Please design the carrier that brings a 12 V battery (65 wide, 151 long, 94 high, 2.5 kg) in and out through a robot's rear wall. Datum: the robot's floor under the battery's centre. The rear wall's outer face is 104.5 mm behind it. Its opening is 76 mm wide, starts level with the floor and ends 125 mm up; round it are four M3 nuts on a 90 x 84 grid centred 68 mm up. A floor catch has a slot 31.2 wide and 2.6 high, from 100.5 to 103.5 mm ahead. A bulkhead stands 36.5 mm to one side, a castor swings 36 mm to the other. The battery's strap needs M4 threads 88 mm ahead of and behind the centre, a ball knob an M5 screw from inside. Loaded, it closes the opening, save small gaps, and is carried by the knob. 40 a year.

One folded sheet can be both drawer and door, which saves a joint at the place that carries the load. I use 2 mm 5052, laser-cut, with the two lips bent first and then the door, and powder-coat it.

The tray is 70 mm wide, so 1.5 mm stays free beside the bulkhead and at least 1 beside the castor. Between its 14 mm lips are 66 mm for the 65 mm battery. The 102 x 126 mm door overlaps the opening by 13 mm at the sides and leaves two gaps of 7 x 5 mm beside the bend.

In front, a 30 mm tongue slides under the catch, which holds that end down without a screw. Its tip narrows to 16 mm so that it finds the slot blind. Two holes take self-clinching M4 studs for the strap.

Carried by the knob, the 62 mm wide bend sees 24.5 x 105.5 = 2,600 N mm, about 63 MPa against 190.

The part in CadQuery (millimetres):

```python
"""Battery tray. A drawer that slides on the floor: its rear flange is the door, and its tongue goes under the catch"""

import cadquery as cq

REAR_Y = 222
BOTTOM = 40
WALL_T = 2
FLOOR_T = 3
FLOOR_TOP = BOTTOM + FLOOR_T
BULKHEAD_X = 143
CLEAR = {3: 3.4, 4: 4.5, 5: 5.5, 6: 6.6, 8: 9}  # clearance holes
TRAY_W = 70
TRAY_L = 188
TRAY_LIP = 14
TRAY_PLAY = 1.5  # beside the bulkhead, it takes both coats, the weld's fillet and the tub's scatter
BATTERY_AT = (BULKHEAD_X - FLOOR_T - TRAY_PLAY - TRAY_W / 2, 117.5)
STRAP_STUD_Y = 88
TRAY_TONGUE, TRAY_TIP = (30, 20), (16, 10)  # width and length of the tongue, and of its tapered tip
DOOR, DOOR_SCREW_GRID, DOOR_Z = (102, 126), (90, 84), 111  # each battery's tray is a drawer in the rear wall

rear, flat, door_z = REAR_Y - BATTERY_AT[1], TRAY_W / 2 - 2 * WALL_T, DOOR_Z - FLOOR_TOP
root, tip = -TRAY_L / 2, -TRAY_L / 2 - TRAY_TONGUE[1]
bend = 2 * WALL_T  # outside radius of the folds, the inside one is WALL_T

# floor with its two side lips
channel = (
    cq.Workplane("XZ", origin=(0, root, 0))
    .moveTo(-TRAY_W / 2, TRAY_LIP)
    .lineTo(-TRAY_W / 2, bend)
    .tangentArcPoint((bend, -bend))
    .lineTo(flat, 0)
    .tangentArcPoint((bend, bend))
    .lineTo(TRAY_W / 2, TRAY_LIP)
    .lineTo(TRAY_W / 2 - WALL_T, TRAY_LIP)
    .lineTo(TRAY_W / 2 - WALL_T, bend)
    .tangentArcPoint((-WALL_T, -WALL_T))
    .lineTo(-flat, WALL_T)
    .tangentArcPoint((-WALL_T, WALL_T))
    .lineTo(-TRAY_W / 2 + WALL_T, TRAY_LIP)
    .close()
    .extrude(-(rear - 2 * WALL_T - root))
)

# rear flange, folded up from the floor
flange = (
    cq.Workplane("YZ")
    .moveTo(0, 0)
    .lineTo(rear + WALL_T - bend, 0)
    .tangentArcPoint((bend, bend))
    .lineTo(rear + WALL_T, door_z)
    .lineTo(rear, door_z)
    .lineTo(rear, bend)
    .tangentArcPoint((-WALL_T, -WALL_T))
    .lineTo(0, WALL_T)
    .close()
    .extrude(flat, both=True)
)

tongue = (
    cq.Workplane("XY")
    .polyline([
        (-TRAY_TONGUE[0] / 2, root),
        (-TRAY_TONGUE[0] / 2, tip + TRAY_TIP[1]),
        (-TRAY_TIP[0] / 2, tip),
        (TRAY_TIP[0] / 2, tip),
        (TRAY_TONGUE[0] / 2, tip + TRAY_TIP[1]),
        (TRAY_TONGUE[0] / 2, root),
    ])
    .close()
    .extrude(WALL_T)
)

door_plane = cq.Workplane("XZ", origin=(0, rear, door_z))
door = door_plane.rect(*DOOR).extrude(-WALL_T).edges("|Y").fillet(5)

tray = channel.union(flange).union(tongue).union(door)
tray = tray.cut(door_plane.circle(CLEAR[5] / 2).extrude(-WALL_T))
tray = tray.cut(door_plane.rarray(*DOOR_SCREW_GRID, 2, 2).circle(CLEAR[3] / 2).extrude(-WALL_T))
tray = tray.cut(
    cq.Workplane("XY")
    .pushPoints([(0, -STRAP_STUD_Y), (0, STRAP_STUD_Y)])
    .circle(2)
    .extrude(TRAY_LIP)
)  # self-clinching studs M4

result = tray
```
